This cover closes the lower right side and right rear of a floor robot, flush with its neighbours at about y 245 and x 270, and cleaners must be able to pull it down and off without tools (mm; x to the rear, y to the right, z up from the floor). Above it a steel chassis, underside z 174.2 and top z 179, offers 10 mm holes at (−49, 203) and (111, 203) and free flat areas at (−68, 205), (92, 205) and (220, 96); a steel stay at x 69.5 backs it at y 239.5, z 47 to 71, and points a sprung 6.5 mm ball forward at y 229, z 57. The bumper's edge, near x −165 below z 106 and x −96 above z 112, moves 5 mm rearward; the shell above starts at z 163 and rises 2° to the rear; a left skirt, this one's mirror image, meets it at the rear at y 0; a floor tool needs the space below z 115 behind x 190. Expect splashes and 100 N from a foot; 2,000 a year.

Removal by hand settles the fixing. Two 9 mm pegs enter the chassis holes and locate the skirt, and three 12 × 3 magnets in moulded cups hold it up against the steel. Low down, a rib with a 5 mm hole takes the sprung ball, which sinks 1.2 mm into it. The rib is about 1.5 thick there. The stay behind the wall takes a kick near that point.

It is moulded in ABS with a 3 mm wall, which gives the curved outside, pegs, cups and rib in one piece. The front edge follows the bumper's step and keeps about 5.5 mm from its upright runs, so the bumper can travel its 5. Those runs lean about 3°, because the mould's halves shut on each other there.

The lower edge starts at z 33 and sweeps up to about z 130 at the rear, clear of the floor tool. The catch hole is drilled in a jig, since it lies across the mould's draw.

The part in CadQuery (millimetres):

```python
"""Right skirt."""

import math
import cadquery as cq

BASE = ((-180, 137, 103), (152, 132, 105), (700, 2700, 780))
SHELL_LOW = ((-172, 129, 110), (143, 133, 102), (880, 2700, 780))
BASE_Z = 33
CREASE_Z = 158
SKIRT_CREASE_Z = 146
SHELL_Z = 163
RAKE = 2                                           # the waist line and the top rise to the rear
WALL = 3
BASE_DRAFT, DRAFT, SEAM = 0.75, 1, 0.8
COVE, THIN_COVE, RIB_COVE = 1.5, 1.2, 0.7          # inside corners of mouldings: half the wall, a quarter at ribs
SKIRT_FOOT = [(-162, BASE_Z), (-40, 34), (60, 41), (112, 62), (148, 106), (190, 128), (290, 134)]
SKIRT_STEP = [(-88, 175), (-91.5, 110), (-153, 110), (-158.2, 104)]  # the upright runs of the stepped seam lean 3 degrees
SKIRT_END = [(0.1, 130), (1, SKIRT_CREASE_Z + 0.5), (1.4, 190)]  # y, z of the edges at which the skirts meet
WAIST = cq.Plane.XY((0, 0, SHELL_Z)).rotated((0, -RAKE, 0))
THICK = 4.76
FLOOR_Z = 179
CHASSIS_Z = FLOOR_Z - THICK
MAGNETS, MAGNET_D, MAGNET_H = ((-68, 205), (92, 205), (220, 96)), 12, 3
SKIRT_PEGS, PEG_D = ((-49, 203), (111, 203)), 9
STAY_LOCK = (229, 57)
SKIRT_RIB_X = 67.3
CATCH_HOLE = 5


def slope(degrees):
    return math.tan(math.radians(degrees))


def polar(r, degrees):
    return r * math.cos(math.radians(degrees)), r * math.sin(math.radians(degrees))


def post(x, y, z0, z1, d, draft):
    """A round solid from z0 down to z1, narrowing by its draft."""
    length = z0 - z1
    return cq.Solid.makeCone(d / 2, d / 2 - length * slope(draft), length, cq.Vector(x, y, z0), cq.Vector(0, 0, -1))


def at_waist(edge, z):
    """Whether an edge lies at this height over the waist plane."""
    return all(abs(WAIST.toLocalCoords(edge.positionAt(t)).z - z) < 0.01 for t in (0.5, 0, 0.8))


def bridge(a, b, radius):
    """The circle of that radius that touches the circles a and b."""
    (p, rp), (q, rq) = a, b
    span, u, v = (q - p).Length, radius - rp, radius - rq
    along, way = (u * u - v * v + span * span) / (2 * span), (q - p).normalized()
    return p + way * along + cq.Vector(-way.y, way.x) * math.sqrt(u * u - along * along), radius


def arcs(plan):
    """Centre, radius, first angle and sweep of each arc of a plan, from the front round by the left."""
    (fx, fy, fr), (rx, ry, rr), (front, side, rear) = plan
    a, b = (cq.Vector(fx, -fy), fr), (cq.Vector(rx, -ry), rr)
    c, d = (cq.Vector(rx, ry), rr), (cq.Vector(fx, fy), fr)
    ring = [bridge(d, a, front), a, bridge(a, b, side), b, bridge(b, c, rear), c, bridge(c, d, side), d]
    normals = [(q - p) * (1 / (rp - rq)) for (p, rp), (q, rq) in zip(ring[-1:] + ring, ring)]
    angles = [math.degrees(math.atan2(n.y, n.x)) for n in normals]
    return [(centre, r, first, (last - first + 180) % 360 - 180) for (centre, r), first, last in zip(ring, angles, angles[1:] + angles)]


def on_arc(arc, share, inset=0):
    centre, r, first, sweep = arc
    return centre + cq.Vector(*polar(r - inset, first + sweep * share))


def outline(plan, z, inset=0, plane=cq.Plane.XY()):
    return cq.Wire.assembleEdges([
        cq.Edge.makeThreePointArc(*(plane.toWorldCoords(on_arc(arc, share, inset) + cq.Vector(0, 0, z)) for share in (0, 0.5, 1)))
        for arc in arcs(plan)
    ])


def skin(*wires):
    return cq.Workplane(obj=cq.Solid.makeLoft(list(wires), True))


def base_wall(z, inset=0):
    return outline(BASE, z, inset - (CREASE_Z - z) * slope(BASE_DRAFT))


def skirt_room(wall=WALL):
    roof = -SEAM / 2 - wall
    room = skin(base_wall(10, wall), base_wall(SKIRT_CREASE_Z - 0.5, wall), outline(SHELL_LOW, roof, wall - 0.3, WAIST))
    return room.edges().filter(lambda e: at_waist(e, roof)).fillet(COVE)


def skirt_foot():
    """All that lies under a skirt's lower edge."""
    z0, z1 = SKIRT_FOOT[0][1], SKIRT_FOOT[-1][1]
    return (
        cq.Workplane("XZ")
        .spline(SKIRT_FOOT)
        .lineTo(450, z1)
        .lineTo(450, -40)
        .lineTo(-450, -40)
        .lineTo(-450, z0)
        .close()
        .extrude(400, both=True)
    )


def behind_step():
    """All that lies behind a skirt's stepped front edge."""
    points = [(SKIRT_FOOT[0][0] - 1.8, 0), (300, 0), (300, 190), (SKIRT_STEP[0][0] + 0.8, 190), *SKIRT_STEP[1:]]
    return cq.Workplane("XZ").polyline(points).close().extrude(300, both=True)


def tab(x, y, z0, z1, reach, width=16):
    """A tongue from a wall to a magnet cup or rib at x, y; it reaches the wall along x or y."""
    dx, dy = reach
    return (
        cq.Workplane("XY", origin=(x + dx / 2, y + dy / 2, z0))
        .rect(abs(dx) + width, abs(dy) + width)
        .extrude(z1 - z0)
        .edges("|Z")
        .fillet(5)
    )


def magnet_cup(x, y):
    return post(x, y, CHASSIS_Z, SHELL_Z - 9, MAGNET_D + 4.4, -DRAFT)


tabs = [tab(x + 8 * (x < 200), y, 140, 180, (50, 0) if x > 200 else (0, 50), 22 if x > 200 else 38) for x, y in MAGNETS]
tabs.append(tab(SKIRT_RIB_X, STAY_LOCK[0] - 6, 140, 180, (0, 50), 12))

# takes the ball of the catch
rib_z, rib_height = STAY_LOCK[1] - 9, SHELL_Z + 5 - (STAY_LOCK[1] - 9)
rib_growth = 2 * rib_height * slope(0.52)
rib = (
    cq.Workplane("XY", origin=(SKIRT_RIB_X, STAY_LOCK[0] + 11, rib_z))
    .rect(1.3, 40)
    .workplane(offset=rib_height)
    .rect(1.3 + rib_growth, 40 + rib_growth)
    .loft(ruled=True)
)

# shell with the rib, coved where the rib meets the wall and the roof
part = skin(base_wall(BASE_Z - 5), base_wall(SKIRT_CREASE_Z), outline(SHELL_LOW, -SEAM / 2, plane=WAIST))
part = part.cut(skirt_room().cut(rib))
part = part.edges(
    cq.selectors.BoxSelector((SKIRT_RIB_X - WALL, 222, rib_z + 2), (SKIRT_RIB_X + WALL, 250, SHELL_Z + 5))
).fillet(RIB_COVE)

# open top, with the tabs left standing
opening = skin(outline(SHELL_LOW, -8, 8.3, WAIST), outline(SHELL_LOW, 2, 7.7, WAIST))
for tongue in tabs:
    opening = opening.cut(tongue)
part = part.cut(opening)

# magnet cups and pegs
below = cq.Workplane(WAIST).workplane(offset=-SEAM / 2 - WALL + 1).rect(700, 700).extrude(-40)
bosses = [magnet_cup(x, y) for x, y in MAGNETS]
bosses += [post(x, y, FLOOR_Z - 0.5, SHELL_Z - 9, PEG_D, -0.7) for x, y in SKIRT_PEGS]
for boss in bosses:
    part = part.union(cq.Workplane(obj=boss).cut(below))
part = (
    part.edges()
    .filter(
        lambda e: at_waist(e, -SEAM / 2)
        and any(math.dist(e.startPoint().toTuple()[:2], p) < 9 for p in MAGNETS + SKIRT_PEGS)
    )
    .fillet(THIN_COVE)
)

part = part.cut(
    cq.Workplane("XY", origin=(0, 0, CHASSIS_Z - MAGNET_H))
    .pushPoints(MAGNETS)
    .circle((MAGNET_D + 0.1) / 2)
    .extrude(MAGNET_H + 1)
)
for x, y in MAGNETS:
    part = part.cut(cq.Workplane(obj=post(x, y, CHASSIS_Z - MAGNET_H - 2.5, 150, MAGNET_D - 1, -DRAFT)))
for x, y in SKIRT_PEGS:
    part = part.cut(cq.Workplane(obj=post(x, y, FLOOR_Z - 3, 150, PEG_D - 4.4, -0.7)))

# trim to the seams and the lower edge
part = part.intersect(behind_step())
part = part.intersect(
    cq.Workplane("YZ")
    .polyline([(-6, 20), (300, 20), (300, 190), *SKIRT_END[::-1]])
    .close()
    .extrude(300, both=True)
)
part = part.cut(skirt_foot())

# catch hole through the rib
part = part.cut(
    cq.Workplane("YZ", origin=(SKIRT_RIB_X, 0, 0))
    .pushPoints([STAY_LOCK])
    .circle(CATCH_HOLE / 2)
    .extrude(3, both=True)
)

result = part
```
